- The pump has a single drain port, which this part closes. In service it must also keep discharge water from leaking back to the suction side through that port.
- Port, with depths in mm from its face: plain mouth 21.5 across to 3.4, then a G1/2 thread. Discharge water enters from 13 on. A smooth 14 bore from 24 to 35 leads to the suction side.
- O-rings: 17.5 × 2.5 in the mouth, 10 × 2.5 in the inner bore.
- A drain screw, M10 × 1 with a 90° cone, shuts a 4 mm way at depth 7. When open, it lets water out through its own head.
- Pressure: 16 bar, 24 on test. Across the inner ring, up to six stages × 0.145 = 0.87 MPa.
- Clean water up to 90 °C; opened by spanner before frost.
- Yearly need: 6,000.

Both seals, the thread and the screw's seat lie on one axis, so this is a turned part. Hexagon bar, 24 mm across flats, gives the spanner its grip without milling. Stainless 304 suits a thread that stays wet and must still come undone years later.

A 13.8 mm stem runs on to a depth of 32 mm, 3 mm short of the inner bore's end. Its ring sits at 26.5 mm, inside the smooth bore. Both grooves leave 2 mm for the 2.5 mm cord, a squeeze of 20%.

A 4 mm bore runs through the stem to the screw's cone. Opening the screw therefore lets off the suction side only; taking the whole plug out drains both sides. A 3 mm nose on the hexagon makes room for 14 mm of M10 thread.

On test, the pressure pushes the plug out with 2.4 × π/4 × 21.5² = 870 N, which is little for a G1/2 thread.

The part in FreeCAD (millimetres):

```python
"""Drain plug. A vent plug with a stem; its screw lets off the suction side, and taken out it drains both sides."""

import math
import FreeCAD as App
import Part
from FreeCAD import Vector

LEAD_IN = 1  # length of the 30 degree chamfer at the stem's end
LEAD_OUT = LEAD_IN * math.tan(math.radians(30))
G_HALF = 20.96
PLUG_AF = 24
PLUG_HEAD = 8
PLUG_L, PLUG_NECK_D, PLUG_NECK_L, PLUG_CORD = 14, 17.5, 3.4, 2.5
STEM_L = 32
STEM_RING_Z = -26.5
STEM_NECK_D = 10
STEM_SEAT_D = STEM_NECK_D + 1.6 * PLUG_CORD
VALVE_NOSE_D, VALVE_NOSE_H = 15, 3
VALVE_TOP = PLUG_HEAD + VALVE_NOSE_H
VALVE_D, VALVE_PITCH, VALVE_TAP, VALVE_SEAT_DROP, VALVE_BORE = 10, 1, 14, 7, 4
ORIGIN, AXIS_Z = Vector(0, 0, 0), Vector(0, 0, 1)


def outline(*corners):
    """A closed outline through corners (u, v)."""
    points = [Vector(u, 0, v) for u, v in corners]
    return Part.Face(Part.makePolygon(points + points[:1]))


def hexagon_bevel(across_flats, z, way):
    """The 30 degree chamfer of a hexagon's corners, from its face at z; way is 1 if the hexagon lies above that face."""
    flat, corner = across_flats / 2 - 0.1, across_flats * 0.6
    return [(flat, z), (corner, z + way * (corner - flat) * math.tan(math.radians(30)))]


def hexagon(across_flats, height):
    """A hexagon on z = 0 with its corners chamfered at both ends."""
    radius = across_flats / 2 / math.cos(math.radians(30))
    points = [Vector(radius * math.cos(math.radians(a)), radius * math.sin(math.radians(a)), 0) for a in range(0, 360, 60)]
    head = Part.Face(Part.makePolygon(points + points[:1])).extrude(Vector(0, 0, height))
    bevels = outline((0, 0), *hexagon_bevel(across_flats, 0, 1), *hexagon_bevel(across_flats, height, -1)[::-1], (0, height))
    return head.common(bevels.revolve(ORIGIN, AXIS_Z, 360))


def tube(outer, bore, length):
    return Part.makeCylinder(outer / 2, length).cut(Part.makeCylinder(bore / 2, length))


PLUG_SHANK = [(G_HALF / 2 - 1.2, -PLUG_L), (G_HALF / 2, 1.2 - PLUG_L), (G_HALF / 2, 0)]
STEM_R = STEM_SEAT_D / 2 - 0.1
PLUG_STEM = [(STEM_R - LEAD_OUT, -STEM_L), (STEM_R, LEAD_IN - STEM_L), (STEM_R, -PLUG_L)]
VALVE_NOSE = [(VALVE_NOSE_D / 2 - 0.8, VALVE_TOP), (VALVE_NOSE_D / 2, VALVE_TOP - 0.8), (VALVE_NOSE_D / 2, PLUG_HEAD)]


def make_filling_plug():
    plug = outline((0, -PLUG_L), *PLUG_SHANK, (0, 0)).revolve(ORIGIN, AXIS_Z, 360)
    plug = plug.cut(tube(PLUG_AF, PLUG_NECK_D, PLUG_NECK_L).translated(Vector(0, 0, -PLUG_NECK_L)))
    return plug.fuse(hexagon(PLUG_AF, PLUG_HEAD)).removeSplitter()


def make_valve_plug():
    """The vent plug: a filling plug with a seat for the valve screw."""
    nose = outline((0, VALVE_TOP), *VALVE_NOSE, (0, PLUG_HEAD)).revolve(ORIGIN, AXIS_Z, 360)
    plug = make_filling_plug().fuse(nose).removeSplitter()
    plug = plug.cut(Part.makeCylinder(VALVE_BORE / 2, VALVE_TOP + STEM_L, Vector(0, 0, -STEM_L)))
    plug = plug.cut(Part.makeCylinder((VALVE_D - VALVE_PITCH) / 2, VALVE_TOP + VALVE_SEAT_DROP, Vector(0, 0, -VALVE_SEAT_DROP)))
    return plug.cut(Part.makeCylinder(VALVE_D / 2, VALVE_TAP, Vector(0, 0, VALVE_TOP - VALVE_TAP)))


stem = outline((VALVE_BORE / 2, -STEM_L), *PLUG_STEM, (VALVE_BORE / 2, -PLUG_L)).revolve(ORIGIN, AXIS_Z, 360)
plug = make_valve_plug().fuse(stem).removeSplitter()
plug = plug.cut(tube(PLUG_AF, STEM_NECK_D, PLUG_NECK_L).translated(Vector(0, 0, STEM_RING_Z - PLUG_NECK_L / 2)))

result = plug
Part.show(result)
```
